The right rear corner of a field robot's body needs a part that joins the tray's side wall to the sloping tail. Datum: the rear edge of the tray floor's upper face, at the wall's inner face.

Three M4 bolts come through the wall from outside: 46 and 20 mm forward at 9 up, and 53 forward at 40.5 up. They also clamp a side tube and a cage leg, and nobody can hold a nut inside.

The tail leans forward 16° from vertical. Its lower plate and its hatch lie on your outer face, with M4 screws from behind, both 11.5 mm inboard: one 23.1 rearward and 14.1 down, the other 0.3 forward and 67.6 up.

A rail runs rearward past you, its near side 19.5 mm inboard, up to 20 high. From 16 to 26 rearward a visor's leg hangs beside it, its near side 16.3 inboard. A deck lies 54.5 up and ends 18 forward of the datum. On it stands an acrylic cover, 490 long and held at its front; its side wall, 0.5 to 3.5 inboard, ends flush with the deck and grows 0.7 past it in the sun. The plates weigh well under a kilogram. One a year, used outdoors.

Two faces at right angles, one on the wall and one in the tail's plane, suggest a single folded sheet. It is 2 mm 5052-H32, laser-cut and bent once. This alloy folds without cracking and needs no paint outdoors.

All five screws come from outside, so each gets a clinch nut pressed into the sheet. That lets the hatch be opened with one key.

The web lies against the wall and reaches forward past the third bolt. Its top stays 1 mm under the deck, then steps up 2 mm behind the deck's end to support the flange. The lower edge clears the tray's floor by 2 mm.

Above the deck, the web's front edge stays at least 2 mm behind the cover's wall, which leaves 1.3 mm when the wall grows 0.7 in the sun. For this the web's top edge ends 6 mm from the bend, with its corner 2.3 mm behind the wall. An edge 2 mm longer would bring that corner to 0.3 mm, and the hot wall would press on it by 0.4.

The flange is 116 mm long up the slope, enough for both screws. Beside the rail its inner edge lies 15.9 mm from the wall, which leaves 3.6 mm to the rail, but only 0.4 mm to the visor's leg. At the two screws it widens into ears, so that the nuts have metal round them.

The model, in CadQuery:

```python
"""Right cheek, drawn in the tail's plane: its outer face is z = 0, x runs outboard and y up the slope.

The origin lies 115.5 inboard, 36.3 rearward and 60.3 below the brief's datum.
"""

from math import cos, radians, sin
import cadquery as cq

THIN = 1.5
SHEET = 2
CLINCH_M4 = 5.4
FLOOR_Z = 172
BODY_HALF = 117
TRAY_REAR = 258
FLOOR_TOP, WALL_IN = FLOOR_Z + THIN, BODY_HALF - THIN
DECK_Z = 230
DECK_REAR = 240
RAIL = 20
RAIL_X = 86
REAR_AT, REAR_LEAN, REAR_SKIN = (290, 112), 16, 4.5  # the cross rail's middle; the tail's slope; its inner face
REAR_STRIP_TOP = 154
REAR_SCREW_X = 104
REAR_SCREW_V = (48, 133)
SIDE_TUBE_Z = 182.5
CHEEK_BOLT_Y = (212, 238)
REAR_LEG_Z = 214
REAR_BOLT_Y = (40, 110, 205)


def polar(radius, angle):
    return radius * cos(radians(angle)), radius * sin(radians(angle))


TAIL = cq.Plane(origin=(0, *REAR_AT), xDir=(-1, 0, 0), normal=(0, *polar(1, REAR_LEAN)))  # y up the slope, z outward
CHEEK_NUTS = [*((y, SIDE_TUBE_Z) for y in CHEEK_BOLT_Y), (REAR_BOLT_Y[2], REAR_LEG_Z)]


def seen(points):
    """Points given by the datum's y and z, as (y, z) of the cheek."""
    local = [TAIL.toLocalCoords(cq.Vector(0, y, z)) for y, z in points]
    return [(p.y, p.z - REAR_SKIN) for p in local]


low, high, inner = REAR_SCREW_V[0] - 10, REAR_STRIP_TOP, RAIL_X + RAIL / 2 + 3.6
edge = WALL_IN - 2 * SHEET

# The strip with its two ears
ear, below, above = REAR_SCREW_X - 8, REAR_SCREW_V[0] + 9, REAR_SCREW_V[1] - 9
outline = [(edge, low), (ear, low), (ear, below), (inner, below), (inner, above), (ear, above), (ear, high), (edge, high)]
strip = (
    cq.Workplane("XY", origin=(0, 0, -SHEET))
    .polyline(outline).close()
    .pushPoints([(REAR_SCREW_X, v) for v in REAR_SCREW_V]).circle(CLINCH_M4 / 2)
    .extrude(SHEET)
)

# The bend, with the sheet's thickness as its inner radius
outer_x, outer_z = polar(2 * SHEET, 45)
inner_x, inner_z = polar(SHEET, 45)
bend = (
    cq.Workplane("XZ", origin=(edge, high, -2 * SHEET))
    .moveTo(0, 2 * SHEET)
    .threePointArc((outer_x, outer_z), (2 * SHEET, 0))
    .lineTo(SHEET, 0)
    .threePointArc((inner_x, inner_z), (0, SHEET))
    .close()
    .extrude(high - low)
)

# The top edge is short, so that its corner clears the cover's wall, which grows in the sun
root = [(low, -13), (low, -2 * SHEET), (high, -2 * SHEET), (high, -10)]
top, bottom, front = DECK_Z - SHEET - 1, FLOOR_TOP + 2, REAR_BOLT_Y[2] - 9
web = (
    cq.Workplane("YZ", origin=(WALL_IN - SHEET, 0, 0))
    .polyline(root + seen([(DECK_REAR + 2, top + 20), (DECK_REAR + 2, top), (front, top), (front, bottom), (TRAY_REAR + 3, bottom)]))
    .close()
    .pushPoints(seen(CHEEK_NUTS)).circle(CLINCH_M4 / 2)
    .extrude(SHEET)
)

result = strip.union(bend).union(web)
```
